One servo motor turns a robot's forearm through a toothed belt. This part carries the motor on the elbow casting and lets the belt be tensioned.

- Datum: motor axis in its nominal place, z up. The driven pulley's axis is 71 mm above.
- Motor: 60 mm square flange 6 mm thick, pilot 50 mm across and 5 mm high, four 4.5 mm holes on a 70 mm circle at 45°.
- Casting: a flat face 96 mm wide with M5 threads at (±33, −32) and (±40, 15) mm. The face is sunk 3 mm and ends at a step 36 mm below the motor axis; only its middle 78 mm runs on down to 42 mm.
- A cover plate starts 34 mm above the motor axis.
- The motor must move 4 mm in all along z.
- Load: 3.8 N m peak on a pulley of 25.5 mm pitch radius, and a 1.65 kg motor shaken with the arm.
- 1,000 a year.

The belt pulls with 3.8 / 0.0255 = 150 N at peak, so stiffness and threads matter here more than strength. I take 6 mm mild steel plate, laser cut and zinc plated. Its M4 threads are 1.5 diameters deep, and a 12 mm screw through the 6 mm motor flange ends flush with the far side.

A 50.4 mm hole takes the motor's pilot. Four vertical slots, 5.5 mm wide, give the M5 screws the 4 mm of travel, so the whole plate slides with the motor and the belt stays square to its pulleys.

The plate is 94 mm wide and reaches 32 mm above the motor axis. At the top of its travel it just comes up to the cover plate. Toward the bottom its sides lean inward to follow the lower pair of screws.

The plate ends 39.5 mm below the motor axis. Down is the way that tightens the belt, and 2 mm down the lower edge is at 41.5 mm, still 0.5 mm clear of the casting's step. A plate 2 mm longer would meet the step after sliding down 0.5 mm, and miss the 4 mm of travel by 1.5 mm. The shorter one keeps 2.3 mm of steel outside the lower slots, and the screw heads there still bear wholly on the plate.

The model, in CadQuery:

```python
"""Roll motor plate, laid flat: the motor axis is z, and y is the brief's z. The motor's flange bears on z = 0, the casting on z = 6."""

import cadquery as cq

SERVO_60_PILOT = 50
SERVO_60_CIRCLE = 70
SERVO_60_THREAD = 4
ROLL_PLATE_SLOTS = [(-33, -32), (33, -32), (40, 15), (-40, 15)]
SLOT_WIDTH = 5.5
MOTOR_PLATE_THICK = 6
SLOT_TRAVEL = 4


def roll_plate_blank():
    """A plate for a 60-frame motor, slotted to tension its belt."""
    corners = [(-47, -12), (-40.8, -29), (-36, -39.5), (36, -39.5), (40.8, -29), (47, -12), (47, 32), (-47, 32)]
    return (
        cq.Workplane("XY")
        .polyline(corners)
        .close()
        .extrude(MOTOR_PLATE_THICK)
        .edges("|Z")
        .edges(cq.selectors.BoxSelector((-50, -30, -1), (50, -11, MOTOR_PLATE_THICK + 1)))
        .fillet(6)
        .edges("|Z and <Y")
        .fillet(5)
        .edges("|Z and >Y")
        .fillet(3)
        .faces(">Z")
        .workplane(origin=(0, 0, 0))
        .pushPoints([(0, 0)])
        .hole(SERVO_60_PILOT + 0.4)
        .pushPoints(ROLL_PLATE_SLOTS)
        .slot2D(SLOT_TRAVEL + SLOT_WIDTH, SLOT_WIDTH, 90)
        .cutThruAll()
    )


# motor threads
result = roll_plate_blank().polarArray(SERVO_60_CIRCLE / 2, 45, 360, 4).hole(SERVO_60_THREAD)
```
